Behind a motor's frame turns a cooling fan, and this cover guards it and leads the air. Datum: the shoulder on the frame where the cover starts, Z to the rear.
- Frame: seat 236.2 mm across and 14 mm long, behind a jacket of 240 mm that the cover should run flush with. M4 screws at Z7, at 0°, 180° and 270°.
- Fan: 176 mm across, from Z56 to Z84; the shaft ends at Z85.
- Air comes in from the rear and leaves forward, between the frame's jacket and barrel.
- No fingertip may touch the fan or shaft, by ISO 13857.
- Dusty sheds, some spray, the odd knock.
- 300 a year; no press tool for a part this size.

Without a press tool, a round cup this size is a job for spinning. I use 1.5 mm DC01, painted: it takes a knock and spins easily. The corner has a 30 mm radius, which the sheet can follow without thinning much.

Outside it measures 240 mm, flush with the jacket, and its 237 mm bore slides over the seat with 0.8 mm to spare. At 100 mm long, its outer face is 15 mm behind the shaft end.

The flat end has 217 round holes of 8 mm, too small for a fingertip. Together they open about 109 cm² for the air. They stand in rings 10.5 mm apart, so 2.5 mm of steel is left between them, and the outermost ring stays on the flat. The grille is milled after spinning, since holes made earlier would stretch.

The part in CadQuery (millimetres):

```python
"""Cowl. It opens toward +z, with the outside of its grille on z = 0."""

import cadquery as cq
from math import cos, radians, sin


def polar(r, angle):
    return r * cos(radians(angle)), r * sin(radians(angle))


JACKET_D = 240
COWL_X, COWL_L, COWL_R, COWL_T = 286, 100, 30, 1.5
COWL_SCREW_X, COWL_SCREWS, GRILLE_D = 293, (0, 180, 270), 8  # holes after ISO 13857
GRILLE = [polar(10.5 * ring, 60 * k / ring) for ring in range(1, 9) for k in range(6 * ring)]


def radial(angle, r, z):
    """A place on a cylinder, with z pointing outward."""
    return cq.Plane(origin=(*polar(r, angle), z), xDir=(0, 0, 1), normal=(*polar(1, angle), 0))


cowl = (
    cq.Workplane("XY")
    .circle(JACKET_D / 2)
    .extrude(COWL_L)
    .faces("<Z")
    .edges()
    .fillet(COWL_R)
    .faces(">Z")
    .shell(-COWL_T)
)

grille = cq.Workplane("XY").pushPoints([(0, 0), *GRILLE]).circle(GRILLE_D / 2).extrude(COWL_T)
cowl = cowl.cut(grille)

for a in COWL_SCREWS:
    screw_hole = (
        cq.Workplane(radial(-a, JACKET_D / 2, COWL_X + COWL_L - COWL_SCREW_X))
        .workplane(offset=-2 * COWL_T)
        .circle(4.5 / 2)
        .extrude(2 * COWL_T + 1)
    )
    cowl = cowl.cut(screw_hole)

result = cowl
```
